A robot's lifting mast, 18 mm thick, rises through the plastic cover inside a bellows, and this part fastens the bellows' lower end to the cover. Zero is the flat top of the cover's collar, about 44 mm across and 3 mm thick, with a 27.4 mm hole. Four M3 screws on a 31 mm circle go down through notches at that hole into a tapped ring underneath. The bellows' cuff has a 38 mm bore, is 12 mm long and is held by a 9 mm band clamp. The mast slides 150 mm and sways by about 1 mm; keep at least 3 mm free around it. Coolant splashes the outside, and the joint must be tight to IP65. 500 a year.

The screws should stay dry, so they go inside the bellows. That fixes the order from the axis outward: mast, screws, seal, clamp.

The bore is 25 mm, which gives the mast 3.5 mm of room all round. The neck is 38 mm outside and 12 mm long for the cuff, so its wall of 6.5 mm takes the M3 holes lengthwise, with the heads on its top. Under it a 44 mm flange, 3 mm thick, covers the collar. An O-ring of 37 mm bore lies in the flange's underside, outside the screw holes, so these need no seals of their own.

A 27 mm spigot, 2.5 mm long, drops into the cover's hole and centres the ring. It is turned from aluminium 6061, which does not yield under the band clamp as the cover's plastic would.

The part in CadQuery (millimetres):

```python
"""Cover ring."""

import cadquery as cq

CLEAR = {3: 3.4, 4: 4.5, 5: 5.5, 8: 9}
CORD = 1.5
GROOVE_W = 2.1
GROOVE_DEEP = 1.2
COLLAR_D = 45
COLLAR_HOLE = 27.4
COLLAR_PCD = 31
CUFF_SEAT = 38
CUFF_L = 12
COLLAR_LIP = 3
COLLAR_WAY = 25
COLLAR_SEAL = 37
COVER_RING_H = COLLAR_LIP + CUFF_L
SPIGOT_L = 2.5
EDGE = 0.3


def face_groove(bore):
    """For an O-ring of that bore."""
    middle = (bore + CORD) / 2
    return (
        cq.Workplane("XY")
        .circle(middle + GROOVE_W / 2)
        .circle(middle - GROOVE_W / 2)
        .extrude(GROOVE_DEEP)
    )


flange = (
    cq.Workplane("XY")
    .circle((COLLAR_D - 1) / 2)
    .extrude(COLLAR_LIP)
    .faces("|Z")
    .edges()
    .chamfer(EDGE)
)
cuff = cq.Workplane("XY").circle(CUFF_SEAT / 2).extrude(COVER_RING_H)
spigot = cq.Workplane("XY").circle((COLLAR_HOLE - 0.4) / 2).extrude(-SPIGOT_L)

ring = (
    flange.union(cuff)
    .union(spigot)
    .faces(">Z")
    .workplane(origin=(0, 0, COVER_RING_H))
    .hole(COLLAR_WAY)
    .faces("<Z or >Z")
    .edges()
    .chamfer(EDGE)
    .cut(face_groove(COLLAR_SEAL))
)

bolts = (
    cq.Workplane("XY")
    .polarArray(COLLAR_PCD / 2, 45, 360, 4)
    .circle(CLEAR[3] / 2)
    .extrude(COVER_RING_H)
)

result = ring.cut(bolts)
```
